- This gear passes a hand crank's torque on to the worm shaft that tilts a rotary table.
- Stations start at the shoulder of the worm shaft and run outwards.
- Shaft: 16 mm, ending at 19.5. Its 5 mm key stands 2 mm proud and has 11 mm of straight flank. A washer and screw hold the gear on the shaft's end.
- Pinion: 22 straight teeth, module 1.5, 20°, at stations -1 to 21. The axes are 57.75 mm apart.
- Room: a nut ends at -4 and the case's roof is at 29. The case wall comes within 44.5 mm of the axis.
- Torque: 18 N m in use (67 N × 0.11 m × 2.5), and 55 N m when someone puts 200 N on the crank against a stop.
- Runs in grease in a closed case, at hand speed.
- 30 pieces a year.

With the pinion and the shaft distance given, the tooth count follows: 2 × 57.75 / 1.5 - 22 = 55 teeth, a ratio of 2.5. The tips are 85.5 mm across and clear the case by 1.75 mm.

I make the gear a plain disc of C45, 20 mm wide. Without a hub, the hob and the keyway broach both pass straight through. The disc stands 0.5 mm past the shaft's end, so the washer presses on the gear and not on the shaft. Each tooth is 0.12 mm thinner than half the pitch, for backlash.

At 55 N m the teeth carry 55 / 0.04125 = 1.33 kN, or about 1,330 / (20 × 1.5 × 0.41) = 108 MPa at the root.

The key is the tighter spot: 55 / 0.008 = 6.9 kN on 11 x 2 mm is about 310 MPa, against about 100 MPa in normal use. The forced case remains to be tested.

CAD program (FreeCAD, mm):

```python
"""Spur wheel. The worm shaft's shoulder, station 0, is at z = 156 here, and z runs outwards."""

import FreeCAD as App
import Part
from FreeCAD import Vector
from math import acos, cos, pi, radians, sin, tan

KEYS = {15: (5, 5, 16, 3, 2.3), 16: (5, 5, 16, 3, 2.3), 20: (6, 6, 25, 3.5, 2.8), 48: (14, 9, 80, 5.5, 3.8), 55: (16, 10, 45, 6, 4.3)}
BACKLASH = 0.12
MODULE = 1.5
SPUR_TEETH = 55
SPUR_BORE = 16
SPUR_Y = 156
SPUR_W = 20
CASE_END = 205


def keyway(shaft):
    width = KEYS[shaft][0]
    return Part.makeBox(shaft / 2 + KEYS[shaft][4], width, 1000, Vector(0, -width / 2, -500))


def spur_gear(teeth, start, end, phase=0):
    """Involute teeth, 20 degrees."""
    pressure, radius = radians(20), MODULE * teeth / 2

    def flank(r, k, side):
        angle = acos(min(radius * cos(pressure) / r, 1))
        turn = 2 * pi * (k + phase) / teeth + side * ((pi * MODULE / 2 - BACKLASH) / 2 / radius + tan(pressure) - pressure - tan(angle) + angle)
        return Vector(r * cos(turn), r * sin(turn), start)

    def spline(points):
        curve = Part.BSplineCurve()
        curve.interpolate(points)
        return curve.toShape()

    radii = [radius + MODULE * height for height in (-1.25, -0.6, 0, 0.5, 1)]
    edges = []
    for k in range(teeth):
        edges.append(spline([flank(r, k, -1) for r in radii]))
        edges.append(Part.LineSegment(flank(radii[-1], k, -1), flank(radii[-1], k, 1)).toShape())
        edges.append(spline([flank(r, k, 1) for r in reversed(radii)]))
        edges.append(Part.LineSegment(flank(radii[0], k, 1), flank(radii[0], (k + 1) % teeth, -1)).toShape())
    return Part.Face(Part.Wire(edges)).extrude(Vector(0, 0, end - start))


wheel = spur_gear(SPUR_TEETH, SPUR_Y, SPUR_Y + SPUR_W)
wheel = wheel.cut(Part.makeCylinder(SPUR_BORE / 2, CASE_END))
wheel = wheel.cut(keyway(SPUR_BORE))

result = wheel
Part.show(result)
```
